Robots of this type get bumped, and the lids on their two largest joints take most of it. Each lid closes a round housing, 151 mm across, whose rim is cut at 18°, high toward the side port. Use the point where the rim's plane crosses the axis as zero, with height along the axis.

A foam gasket 2 mm thick lies on the rim and should end up 1.3 mm thick. Six M3 standoffs stand at radius 66 mm. Those at 30° and 330° from the port end at height 27.6, the other four at 17.6. Wires loop up to height 32 within 35 mm of the axis. The joint must keep out dust and splashes to IP54, in oil mist. A technician opens it on site, with screws tightened to 0.4 N m. Quantity: 8,000 a year.

The screws should not decide how hard the gasket is squeezed. So the lid's six bosses land on the standoffs, and that fixes the foam at 1.3 mm whatever the torque.

Each screw sits in a 7.4 mm notch open to the side, with a 2.4 mm floor. On the port side the floors stand at height 30, above the bead that runs along the rim, so the notches leave the sealing edge whole.

The lid is injection moulded in an impact-modified PC-PBT blend, which takes knocks and stands oil, with a 2.4 mm wall, or 2 mm beside the notches. The side has 2° of draft and the notches 3°, so it leaves the mould. The top is slightly crowned, rises 4° toward the port, and turns into the side on a 15 mm radius. Inside, it stands 38.6 mm high on the axis, which clears the wires. The bosses are rounded into the wall by 1.2 mm, because a blow would start a crack at a sharp corner. For the same reason the notch floors meet their sides on a 0.6 mm radius, as blows pass into the standoffs there. That leaves 6.2 mm of flat floor for the 5.7 mm screw heads.

PC-ABS takes knocks as well, but oil can crack it where it stays under load, as it does round the screws. PC-PBT shrinks more as it cools, so the mould is cut to its shrinkage.

CAD program (FreeCAD, mm):

```python
"""Large lid. z runs along the axis, and the brief's zero lies at z = 135.5; the side port is on +x."""

import math
import FreeCAD as App
import Part
from FreeCAD import Vector

SEAM_GAP = 1
RIM_SLOPE, LID_SLOPE = 18, 4
LID_WALL, LID_DRAFT, LID_CROWN, BEAD_OUT, BEAD_H, POCKET_D = 2.4, 2, 2.5, 2, 4.5, 7.4
POCKET_ROOT = 0.6  # radius between a notch's floor and its sides; the screw's head still lies flat
GASKET_T = 1.3
FLANGE_T = 12
BRIM_T = 3
BEARING_W = 7
BEARING_SUNK = 3
HUB_LIP = 2
BOARD_T = 1.6
COVER_T = 1.5
M3_HOLE = 3.4

R, OUT, BAND, RIM, TOP, CORNER = 75.5, 81.5, 14, 54, 95, 15
POSTS, POST_R = (30, 90, 150, 210, 270, 330), 66
PLATE_T, LOWER_POST, UPPER_POSTS = 3, 20, (25, 15, 15, 15, 15, 25)
GEAR_SPLINE, GEAR_RACE = 14, 19
MOTOR_STACK, MOTOR_COIL = 25, 6.5

mate = -SEAM_GAP - BAND / 2  # where the output meets the next link
face = mate + FLANGE_T  # the reducer's output face
race = face + GEAR_SPLINE  # the reducer's crossed roller bearing begins
seat = race + GEAR_RACE + BRIM_T  # its seat in the housing
stack = seat + PLATE_T + 1.5 + MOTOR_COIL
back = stack + MOTOR_STACK + MOTOR_COIL + 1.5  # inside of the motor's rear wall
bearing = back + BEARING_SUNK
deck = bearing + BEARING_W + HUB_LIP
tracks = deck + 17.5
board = tracks + 1.5
cover = board + BOARD_T + LOWER_POST
bosses = [cover + COVER_T + length for length in UPPER_POSTS]


def tan(angle):
    return math.tan(math.radians(angle))


def polar(r, angle):
    return r * math.cos(math.radians(angle)), r * math.sin(math.radians(angle))


def rim_plane(lift=0):
    """The sloping plane of the rim, raised along z."""
    return App.Placement(Vector(0, 0, OUT + RIM + lift), App.Rotation(Vector(0, 1, 0), -RIM_SLOPE))


def arc(centre, radius, start, end):
    """The short arc from start to end."""
    middle = (start - centre) + (end - centre)
    middle.normalize()
    return Part.Arc(start, centre + middle * radius, end).toShape()


def line(start, end):
    return Part.LineSegment(start, end).toShape()


def lid_dome(inset):
    """The lid's outside, or with an inset the room under it: a drafted wall under a crown that rises toward the port."""
    low, top = OUT + RIM - R * tan(RIM_SLOPE), OUT + TOP - inset
    foot = R + 0.5 - inset
    edge = foot - (top - LID_CROWN - low) * tan(LID_DRAFT)
    corner = CORNER - inset

    # the crown's arc leaves the flat middle level and runs to the wall's upper edge
    crown_r = ((edge - 8) ** 2 + LID_CROWN ** 2) / (2 * LID_CROWN)
    crown_c = Vector(8, 0, top - crown_r)

    # the corner's arc touches both the wall and the crown
    c, s = polar(1, LID_DRAFT)
    inward, down = Vector(-c, 0, -s), Vector(s, 0, -c)
    start = Vector(edge, 0, top - LID_CROWN) + inward * corner
    q = start - crown_c
    along = q.dot(down)
    t = -along - math.sqrt(along ** 2 - q.dot(q) + (crown_r - corner) ** 2)
    corner_c = start + down * t
    on_wall = corner_c - inward * corner
    on_crown = crown_c + (corner_c - crown_c) * (crown_r / (crown_r - corner))

    section = Part.Wire([
        line(Vector(0, 0, top), Vector(8, 0, top)),
        arc(crown_c, crown_r, Vector(8, 0, top), on_crown),
        arc(corner_c, corner, on_crown, on_wall),
        line(on_wall, Vector(foot, 0, low)),
        line(Vector(foot, 0, low), Vector(0, 0, low)),
        line(Vector(0, 0, low), Vector(0, 0, top)),
    ])
    dome = Part.Face(section).revolve(Vector(0, 0, 0), Vector(0, 0, 1), 360)
    return dome.transformGeometry(App.Matrix(1, 0, 0, 0, 0, 1, 0, 0, tan(LID_SLOPE), 0, 1, 0, 0, 0, 0, 1))


def slot(r, z):
    """A slot's outline along x, from the post outward."""
    x0, x1 = POST_R, POST_R + 16
    return Part.Wire([
        line(Vector(x0, -r, z), Vector(x1, -r, z)),
        Part.Arc(Vector(x1, -r, z), Vector(x1 + r, 0, z), Vector(x1, r, z)).toShape(),
        line(Vector(x1, r, z), Vector(x0, r, z)),
        Part.Arc(Vector(x0, r, z), Vector(x0 - r, 0, z), Vector(x0, -r, z)).toShape(),
    ])


def lid_pockets(grow):
    """The notches for the lid's screws, or grown by the wall the bosses round them."""
    pockets = []
    for angle, boss in zip(POSTS, bosses):  # the floors on the high side stay above the bead
        floor = boss + LID_WALL - grow
        r = (POCKET_D + 1.6 * grow) / 2
        pocket = Part.makeLoft([slot(r, floor), slot(r + 24 * tan(3), floor + 24)], True, True)
        if not grow:  # blows pass into the standoffs here, so the floors have no sharp corners
            pocket = pocket.makeFillet(POCKET_ROOT, [e for e in pocket.Edges if e.CenterOfMass.z < floor + 0.01])
        pocket.rotate(Vector(0, 0, 0), Vector(0, 0, 1), angle)
        pockets.append(pocket)
    return pockets


def lid_outside():
    sections = []
    for lift, out in ((0, BEAD_OUT), (BEAD_H - 1.5, BEAD_OUT - 0.04), (BEAD_H, BEAD_OUT - 1.6), (BEAD_H + 0.8, BEAD_OUT - 4.5)):  # the bead along the rim
        r = R + out - 0.3
        ellipse = Part.Wire([Part.Ellipse(Vector(-0.6, 0, 0), r / polar(1, RIM_SLOPE)[0], r).toShape()])
        ellipse.Placement = rim_plane(GASKET_T / polar(1, RIM_SLOPE)[0] + lift)
        sections.append(ellipse)
    bead = Part.makeLoft(sections, True, True)
    above = Part.makeBox(200, 200, 100, Vector(-100, -100, GASKET_T)).transformed(rim_plane().toMatrix())
    lid = bead.fuse(lid_dome(0)).common(above).removeSplitter()
    return lid.cut(lid_pockets(0))


def lid_room():
    dome, pockets = lid_dome(LID_WALL), lid_pockets(LID_WALL)
    room = dome.cut(pockets)
    # the widest lid takes the most knocks: its bosses are rounded into the wall
    old = Part.Compound(dome.Edges + [e for pocket in pockets for e in pocket.Edges])
    seams = []
    for e in room.Edges:
        middle = Part.Vertex(e.valueAt((e.FirstParameter + e.LastParameter) / 2))
        if old.distToShape(middle)[0] > 0.001:  # where a boss meets the wall or the crown
            seams.append(e)
    room = room.makeFillet(LID_WALL / 2, seams)
    screws = []
    for angle, boss in zip(POSTS, bosses):
        x, y = polar(POST_R, angle)
        screws.append(Part.makeCylinder(M3_HOLE / 2, LID_WALL + 1, Vector(x, y, boss - 1)))
    return room.fuse(screws)


result = lid_outside().cut(lid_room())
Part.show(result)
```
